Three button cells in a stack power a toy robot. A contact at each end of the stack must press on it and carry the current to a circuit board. Each robot needs two, 400,000 a year.

Depths are from the floor of the cell bay, toward its opening.

- Slot in the bay's end wall: 5.9 mm wide, 0.25 mm thick, 11.8 mm deep, open at the top. Lips lap 0.5 mm over each edge. They reach 0.85 mm from the end wall, and stop the cells there.
- Cells: 11.6 mm diameter, axis at 5.9 mm. The stack is 15.0 to 16.2 mm long, centred between end walls 18.4 mm apart. Cells are pushed in from the opening.
- Floor: 1.1 mm thick, with a hole 1.1 × 1.8 mm below the slot.
- Board: from 2.4 to 3.2 mm under the floor's top, with a 1.3 mm hole for soldering.
- Force on the cells: at least 0.5 N. Current: 0.11 A, 0.5 A in a short.
- It must stay in when cells are changed.

One strip of 0.2 mm stainless spring steel does everything: it holds itself, presses on the cells and reaches the board. It is stamped, and nickel plated for contact and solder.

The spring is a leaf, 2.2 mm wide and 7.6 mm long, lanced from the middle of the plate. It is rooted near the opening, so that cells slide down its slope and cannot catch its tip. Its stiffness is about 2 N/mm. Set to be pushed back 0.9 mm by the longest stack, it gives about 1.7 N. The shortest stack leaves 0.3 mm at each end, and 0.6 N. The stress is then 1.7 × 7.5 / 0.0147 mm³ = 870 MPa on the longest stack. A push or a fall can shift that stack 0.25 mm to one side, until it meets the lips: 870 × 1.15 / 0.9 = 1110 MPa, which calls for hard-rolled strip with a tensile strength of 1500 MPa or more.

The plate is 5.8 mm wide and slides behind the lips. Near the floor a barb on each edge, 0.15 mm high, bites into the slot. A tag, 1.1 mm wide and 4.2 mm long, passes floor and board and stands out 1 mm for solder.

CAD program (FreeCAD, mm):

```python
"""Cell contact. A barbed plate with a solder tag, and a leaf that is lanced from it and presses on the cell.

x is the depth from the bay's floor, and z runs from the end wall toward the cells.
The leaf is drawn as the longest stack holds it, its tip 0.9 off the plate.
It is formed to stand 1.8 off when free, at about 14 degrees instead of 7.
"""

import math
import FreeCAD as App
import Part
from FreeCAD import Vector

CELL_H = 5.4
CELLS = 3
BAY_HALF = 9.2
CONTACT_T, CONTACT_L, CONTACT_W, CONTACT_TAG = 0.2, 11.4, 5.8, (4.2, 1.1)
CONTACT_BARB = (0.8, 2, 0.15)
LEAF_W, LEAF_L, LEAF_ROOT, LEAF_SLOT, LEAF_BEND_R = 2.2, 7.6, 10.2, 0.5, 1
LEAF_ANGLE = math.degrees(math.asin((BAY_HALF - CONTACT_T - CELLS * CELL_H / 2) / (LEAF_L - 0.1)))


def around(centre, r, angle):
    return centre + Vector(r * math.cos(math.radians(angle)), 0, r * math.sin(math.radians(angle)))


def contact_edge():
    """One edge of the contact, from its tag's end to its top."""
    (tag_l, tag_w), (start, end, barb), half = CONTACT_TAG, CONTACT_BARB, CONTACT_W / 2
    return [(-tag_l, tag_w / 2), (0, tag_w / 2), (0, half), (start, half), (end, half + barb), (end, half), (CONTACT_L, half)]


points = [Vector(x, -y, 0) for x, y in contact_edge()] + [Vector(x, y, 0) for x, y in contact_edge()[::-1]]
flat = Part.Face(Part.makePolygon(points + points[:1]))
plate = flat.extrude(Vector(0, 0, CONTACT_T))
slot_l, slot_w = LEAF_L + LEAF_SLOT, LEAF_W + 2 * LEAF_SLOT
plate = plate.cut(Part.makeBox(slot_l, slot_w, CONTACT_T + 2, Vector(LEAF_ROOT - slot_l, -slot_w / 2, -1)))

centre, turn = Vector(LEAF_ROOT, -LEAF_W / 2, CONTACT_T + LEAF_BEND_R), -90 - LEAF_ANGLE
straight = LEAF_L - math.radians(LEAF_ANGLE) * (LEAF_BEND_R + CONTACT_T / 2)
radii = (LEAF_BEND_R, LEAF_BEND_R + CONTACT_T)
roots = [around(centre, r, -90) for r in radii]
knees = [around(centre, r, turn) for r in radii]
tips = [around(knee, straight, turn - 90) for knee in knees]
bends = [
    Part.Arc(root, around(centre, r, -90 - LEAF_ANGLE / 2), knee).toShape()
    for root, r, knee in zip(roots, radii, knees)
]
profile = Part.Wire([
    bends[0],
    Part.LineSegment(knees[0], tips[0]).toShape(),
    Part.LineSegment(tips[0], tips[1]).toShape(),
    Part.LineSegment(tips[1], knees[1]).toShape(),
    bends[1],
    Part.LineSegment(roots[1], roots[0]).toShape(),
])
leaf = Part.Face(profile).extrude(Vector(0, LEAF_W, 0))

result = plate.fuse(leaf).removeSplitter()
Part.show(result)
```
